Water can drip through vents in a robot's roof onto a motor driver. Design the roof that sheds it past the driver's outer side; 200 are needed a year.

Datum: underside of the frame that it hangs from, at the robot's middle; x lengthwise, y outward.
- The frame's edge is at y = 116. It has M4 threads at (±40, 110). The tips of two M4 screws from above stand 1 mm out of its underside at (±75, 101).
- A 20 mm post stands at (0, 101).
- The driver covers x = ±75 and y = 126 to 224. Its plugs reach up to 98 mm below the datum, and its leads to 45 mm below it at y = 205.
- The shell's sloping side wall is at y = 260, 45 mm below the datum.
- Load: its own weight and drips. Indoors.

Nothing loads this roof, so thin sheet will do: 1.5 mm 5052 aluminium, cut and bent once. It doesn't rust and needs no paint.

A flat land from y = 104 to 122 lies against the frame and takes the two screws. Its inner edge passes 1 mm outside the screw tips at y = 101, so it can't reach further in. The bend comes 6 mm beyond the frame's edge, so the land seats flat. From there the sheet falls at 20 degrees to y = 245, a drop of 45 mm. It passes about 13 mm above the leads at y = 205, and its edge drips 21 mm outside the driver while staying clear of the side wall.

At 200 mm long it overhangs the driver by 25 mm at each end. A round notch of 12 mm radius in the inner edge clears the post by 2 mm, so the shield can be fitted or removed with the post standing.

The part in OpenSCAD (millimetres):

```openscad
// Drip shield. It sheds what comes in at the vents beyond the driver under it. The origin is on the deck frame's underside, in the robot's middle.

$fn = 96;
eps = 0.01;

CLEAR_M4 = 4.5;  // ISO 273 medium
POST_D = 20;
RAIL_Y = 101;

// roofs between the vents and the side drivers
SHIELD_W = 200;
SHIELD_T = 1.5;
SHIELD_YS = [104, 122, 245];
SHIELD_SLOPE = 20;
SHIELD_SCREWS = [for (x = [-40, 40]) [x, 110]];

start = SHIELD_YS[0];
bend = SHIELD_YS[1];
edge = SHIELD_YS[2];

function polar(radius, angle) = radius * [sin(angle), cos(angle)];

// The section of a sheet that bends down by this slope, with this inside radius.
module folded(thickness, slope, inside) {
    steps = 8;
    radius = inside + thickness / 2;
    centre = [bend - radius * tan(slope / 2), -thickness - inside];
    end = [edge, -thickness / 2 - (edge - bend) * tan(slope)];

    polygon(concat(
        [[start, 0]],
        [for (i = [0 : steps]) centre + polar(inside + thickness, slope * i / steps)],
        [end + polar(thickness / 2, slope), end - polar(thickness / 2, slope)],
        [for (i = [steps : -1 : 0]) centre + polar(inside, slope * i / steps)],
        [[start, -thickness]]
    ));
}

module holes(places, diameter) {
    for (place = places)
        translate([place[0], place[1], -SHIELD_T - eps])
            cylinder(d = diameter, h = SHIELD_T + 2 * eps);
}

difference() {
    rotate([90, 0, 90])
        linear_extrude(SHIELD_W, center = true)
            folded(SHIELD_T, SHIELD_SLOPE, SHIELD_T);
    holes([[0, RAIL_Y]], POST_D + 4);
    holes(SHIELD_SCREWS, CLEAR_M4);
}
```
